- Job: make a motor's fan draw its air through the windings instead of stirring it round inside the case.
- Datum: front rim of the motor case, z = 0, positive toward the gearbox.
- The case bore is a rounded square, 76 mm across at z = 0 and 75.6 mm at z = -17, with slightly bulged sides and 20.5 mm corners.
- Fan: 64 mm disc. Its blades lie between radii 16.5 and 31.5 mm, z = -13 to -3.
- Four ribs in the case corners end at z = -17. Four pegs on the gearbox cover reach back to z = -3, at radius 41.7 mm on the diagonals. Nothing else is there to hold it.
- The windings end at z = -28. Supply leads cross behind z = -18 at radius 37 mm.
- Warm air with plaster dust, next to live windings.
- 30,000 needed yearly.

It must guide air, insulate and stay put without screws, so I mould a shallow pan in flame-retardant PA6-GF30.

The floor rests on the case ribs at z = -17. The rim is 13.8 mm high and ends at z = -3.2, so the cover's pegs trap it with 0.2 mm of play. Round the outside it also has about 0.2 mm, enough to drop in while little air leaks past.

The floor is 1.8 mm thick and leaves 2.2 mm to the blades. Its eye is about 46 mm wide: air enters at the inner part of the blades, and the floor covers their outer 8 mm, where it would otherwise spill back. A 6 mm throat reaches toward the windings and stops 5 mm short of them. It lies well inside the leads. Walls are even, and draft lets the piece leave a simple two-part mould.

The model, in FreeCAD:

```python
"""Baffle. Here z = 0 is the underside of the floor, 17 mm behind the front rim of the motor case."""

import math
import FreeCAD as App
import Part
from FreeCAD import Vector

LUG_HIGH = 3
MOUTH = (38, 38, 16, 20.5)
BAFFLE_Z = -17
EYE_D = 50
RIB = 1.8


def tan(degrees):
    return math.tan(math.radians(degrees))


def post(d, z0, z1, draft):
    """A round post or hole, d across at z0, that widens toward z1 by the draft."""
    high = z1 - z0
    return Part.makeCone(d / 2, d / 2 + high * tan(draft), high, Vector(0, 0, z0))


def barrel(outline, z, inset=0):
    """A square with bulged sides and round corners."""
    w, h, c, r = outline
    corners = [Vector(c, -c, z), Vector(c, c, z), Vector(-c, c, z), Vector(-c, -c, z)]
    middles = [Vector(w - r, 0, z), Vector(0, h - r, z), Vector(r - w, 0, z), Vector(0, r - h, z)]
    sides = [
        Part.Arc(corners[i], middles[i], corners[(i + 1) % 4]).toShape()
        for i in range(4)
    ]
    return Part.Wire(sides).makeOffset2D(r - inset)


def barrel_loft(outline, *levels):
    """Levels are z and inset."""
    wires = [barrel(outline, z, inset) for z, inset in levels]
    return Part.makeLoft(wires, True, True)


high = -BAFFLE_Z - LUG_HIGH - 0.2
result = (
    barrel_loft(MOUTH, (0, 0.4), (high, 0.2))
    .cut(barrel_loft(MOUTH, (RIB, 2.2), (high, 2)))
    .fuse(post(EYE_D, -6, 0, 2))
    .cut(post(EYE_D - 2 * RIB, -6, RIB, 2))
)
Part.show(result)
```
